- Seals the removable cap at the rear of a robot's elbow housing to IP54.
- All positions count from the centre of the housing's round mouth, which is 80 mm across.
- Housing face: flat, machined, with four M4 threads at (±33, ±33) mm.
- Cap: stiff aluminium, 104 x 104 mm with 42 mm corner radii, flat outside a hollow 78 mm across, held by four M4 screws.
- Inside there may be traces of gear grease, and 0.1 bar if an air line bursts.
- Indoors, up to 40 °C. The cap comes off now and then for service.
- One per arm, 300 a year.

Two flat, stiff faces and only four screws call for a soft flat seal. An O-ring would need a groove milled into one of them. NBR stands the grease.

The sheet is 1 mm thick and is squeezed to 0.8 mm, so it can take up small errors in both faces. Its outline is 103 x 103 mm with 42 mm corners, 0.5 mm inside the cap's edge, so that no rubber shows. The inner hole matches the 80 mm mouth.

The screws pass through 4.5 mm holes in the corners, where the ring is widest. That leaves 4.4 mm of rubber between each hole and the mouth, and 6.5 mm to the outer edge, so the seal runs unbroken inside the screws. At the middle of each side the ring is 11.5 mm wide. A simple knife die cuts outline and holes in one stroke.

The model, in CadQuery:

```python
"""Rear cap gasket."""

import cadquery as cq

GASKET = 1
CLEAR = {3: 3.4, 4: 4.5, 5: 5.5, 6: 6.6, 10: 11}  # ISO 273 medium


def four(x, y):
    return [(x, y), (-x, y), (-x, -y), (x, -y)]


CAP_W = 104
CAP_R = 42
CAP_SPOTS = four(33, 33)
CAP_MOUTH = 80

result = (
    cq.Workplane("XY")
    .rect(CAP_W - 1, CAP_W - 1)
    .extrude(GASKET)
    .edges("|Z")
    .fillet(CAP_R)
    .faces(">Z")
    .workplane(origin=(0, 0, GASKET))
    .hole(CAP_MOUTH)
    .faces(">Z")
    .workplane(origin=(0, 0, GASKET))
    .pushPoints(CAP_SPOTS)
    .hole(CLEAR[4])
)
```
